Discs of Ø40 and 15 mm height arrive on a 70 mm belt, and a robot must find each one at the same place across the belt, so a bar has to catch and centre them; 80 are needed a year. It rests on two upright supports, 5 mm thick and 24 mm wide, which stand against the sides of an 80 mm wide bed and end 4 mm above the belt. A queue of discs pushes with about 2 N, and the gripper needs the upper part of the disc free.

A straight bar would stop a disc but leave it anywhere across the belt. So the edge that faces the discs has a round notch of 20 mm radius, the disc's own, and the moving belt draws the disc into it. With friction of 0.3 at the notch's corners this works up to about 10 mm off the middle; a disc laid nearer the belt's edge can hang on a corner.

The notch is 8 mm deep and 32 mm wide at its mouth. That leaves 16 mm of the 24 mm width behind it, ample for 2 N. The length of 90 mm covers the bed and both supports.

At 5 mm thick the bar lies between 4 and 9 mm above the belt. It meets the disc near mid-height and leaves the top 6 mm free for the gripper. It is laser cut from white acrylic sheet, notch included, and cemented onto its supports.

The model, in CadQuery:

```python
"""Stop bar. The notch centres the workpiece for the arm."""

import cadquery as cq


class BED:
    width = 80


class STOP:
    width = 24
    t = 5
    notch = 8


class WORKPIECE:
    d = 40


result = (
    cq.Workplane("XY")
    .rect(STOP.width, BED.width + 2 * STOP.t)
    .extrude(STOP.t)
    .cut(
        cq.Workplane("XY")
        .center(STOP.width / 2 - STOP.notch + WORKPIECE.d / 2, 0)
        .circle(WORKPIECE.d / 2)
        .extrude(STOP.t)
    )
)
```
